Please close the gearbox beside a robot's brush roller. Dirt and hair must stay out, and this part also supports the far ends of the shafts.

Places are (rearward, up) from the roller's axis. Depths run outboard from the gear plate's back; the plate is 2 thick, and the cover sits on it.

- Motor pinion at (−17, 36), up to depth 6.5; its 2.3 mm shaft ends at 12.
- Idler at (−3.75, 31.2): 21.2 across, top at 10.3; its 2 mm pin ends at 12.5.
- Idler at (4.7, 19.9): 21.2 across, top at 9.4; pin ends at 13.8.
- Roller gear at (0, 0): 22 across, top at 10.4; a 6 mm journal runs on from depth 12.4 to 14.6.
- Plate posts for ST2.2 screws at (−14, 16) and (10, 34.5), tops at 12.6.

The chassis leaves room to depth 16.5. Jammed, the roller gear's teeth push with 20 N. The roller turns at 1,200 rpm. Make 300,000 yearly.

A deep lid with bearings in its roof does both jobs, and injection moulding gives it in one shot. PC-ABS matches the stiffness that the shafts ask for.

The outline is a belt line round the gears and posts, at 13.4 mm from each gear centre. With a 1.6 mm wall and 1° of draft, the largest gear still clears the wall by about 0.7 mm at its top. The roof is 2 mm thick and ends at depth 14.6, inside the room given.

A boss comes down over each idler to 0.2 mm above it, which limits its end float. A blind hole of 2.15 mm in the boss steadies the pin, so the pin isn't a cantilever. The roller gear's journal runs in a plain 6.15 mm hole through the roof.

The roof rests on the two posts, and the screws pass through 2.5 mm holes there. The mould parts at the open mouth.

The part in CadQuery (millimetres):

```python
"""Roller gear cover. x runs rearward, y up, and z outboard from the gear plate's back; the roller's axis lies at x = -5, y = 19."""

import math
import cadquery as cq

WALL = 2
THIN = 1.6  # wall of small mouldings
DRAFT = 1
LEAN = 0.6  # draft of ribs, bosses and bores
PLAY = 0.2
LAND, LEAD_IN = 2.5, 0.3  # the straight part of a moulded seat, and the chamfer at its mouth
SMALL_CLEAR = 2.5
FLOOR = 19  # underside of the chassis
MODULE = 0.6
PINION_TEETH = 13
IDLER_TEETH = 34
STAGE = MODULE * (PINION_TEETH + IDLER_TEETH) / 2
GEAR_FACE = 3.2
IDLER_L = 7.8
FIRST_PLANE = 2.5
PLANE_STEP = 3.7
PIN_D, PIN_L, PIN_BOSS = 2, 12, 4.4
CASE_R = 13.1
POST_R = 5
JOURNAL_D = 6
ROLLER_AXIS = (-5, FLOOR)
ROLLER_MOTOR_AT, ROLLER_POSTS, ROLLER_CASE_DEPTH = (-22, 55), [(-19, 35), (5, 53.5)], 12.6


def polar(r, angle, about=(0, 0)):
    return about[0] + r * math.cos(math.radians(angle)), about[1] + r * math.sin(math.radians(angle))


def heading(a, b):
    return math.degrees(math.atan2(b[1] - a[1], b[0] - a[0]))


def lean(height, draft=DRAFT):
    return height * math.tan(math.radians(draft))


def hull(circles, z, grow=0):
    """The line round circles (centre, r), as a belt would lie, at height z."""
    circles = [(c, r + grow) for c, r in circles]
    touch = [max(circles, key=lambda k: k[0][0] * math.cos(t) + k[0][1] * math.sin(t) + k[1]) for t in (math.radians(a / 2) for a in range(720))]
    ring = [k for k, before in zip(touch, touch[-1:] + touch) if k is not before]
    normals = [heading(a, b) - math.degrees(math.acos((ra - rb) / math.dist(a, b))) for (a, ra), (b, rb) in zip(ring, ring[1:] + ring[:1])]
    belt = cq.Workplane("XY", origin=(0, 0, z))
    for i, ((c, r), start, end) in enumerate(zip(ring, normals[-1:] + normals, normals)):
        first = polar(r, start, c)
        belt = belt.lineTo(*first) if i else belt.moveTo(*first)
        belt = belt.threePointArc(polar(r, start + (end - start) % 360 / 2, c), polar(r, end, c))
    return belt.close()


def seat(d, floor, mouth, at=(0, 0), lead=LEAD_IN):
    """A bore that is straight where it grips, and opens from there to its mouth."""
    way, length = math.copysign(1, mouth - floor), abs(mouth - floor)
    land = min(LAND, length - lead)
    r = d / 2 + lean(length - lead - land)
    corners = [(0, 0), (d / 2, 0), (d / 2, land), (r, length - lead), (r + lead, length), (0, length)]
    profile = list(dict.fromkeys((round(x, 4), round(floor + way * z, 4)) for x, z in corners))
    return cq.Workplane("XZ", origin=(*at, 0)).polyline(profile).close().revolve(360, (0, 0), (0, 1))


def elbow(a, b, reach_a, reach_b):
    """The centre that lies so far from a and from b, left of the line between them."""
    span = math.dist(a, b)
    return polar(reach_a, heading(a, b) + math.degrees(math.acos((reach_a**2 + span**2 - reach_b**2) / (2 * reach_a * span))), a)


def plane(k):
    return FIRST_PLANE + k * PLANE_STEP


ROLLER_TRAIN = [ROLLER_MOTOR_AT, polar(STAGE, -20, ROLLER_MOTOR_AT)]
ROLLER_TRAIN += [elbow(ROLLER_TRAIN[1], ROLLER_AXIS, STAGE, MODULE * IDLER_TEETH), ROLLER_AXIS]
ROLLER_IDLERS = [(ROLLER_TRAIN[1], plane(0), IDLER_L), (ROLLER_TRAIN[2], plane(1), GEAR_FACE)]
ROLLER_CASE = [(at, CASE_R + 0.3) for at in ROLLER_TRAIN] + [(at, POST_R) for at in ROLLER_POSTS]


def pin_foot(z, length):
    return max(0.5, z + (length - PIN_L) / 2)


cover = hull(ROLLER_CASE, WALL).extrude(ROLLER_CASE_DEPTH, taper=DRAFT)
cover = cover.cut(hull(ROLLER_CASE, WALL, -THIN).extrude(ROLLER_CASE_DEPTH - WALL, taper=DRAFT))

# a boss over each idler
for at, z, length in ROLLER_IDLERS:
    end = z + length + PLAY
    height = ROLLER_CASE_DEPTH - end
    boss = cq.Solid.makeCone(PIN_BOSS / 2 - lean(height, LEAN), PIN_BOSS / 2, height, pnt=cq.Vector(*at, end))
    cover = cover.union(cq.Workplane(obj=boss))
    cover = cover.cut(seat(PIN_D + 0.15, pin_foot(z, length) + PIN_L + 0.1, end, at))

# the screws' holes and the roller's journal
roof = cq.Workplane("XY", origin=(0, 0, ROLLER_CASE_DEPTH))
cover = cover.cut(roof.pushPoints(ROLLER_POSTS).circle(SMALL_CLEAR / 2).extrude(WALL))
cover = cover.cut(roof.pushPoints([ROLLER_AXIS]).circle((JOURNAL_D + 0.15) / 2).extrude(WALL))

result = cover
```
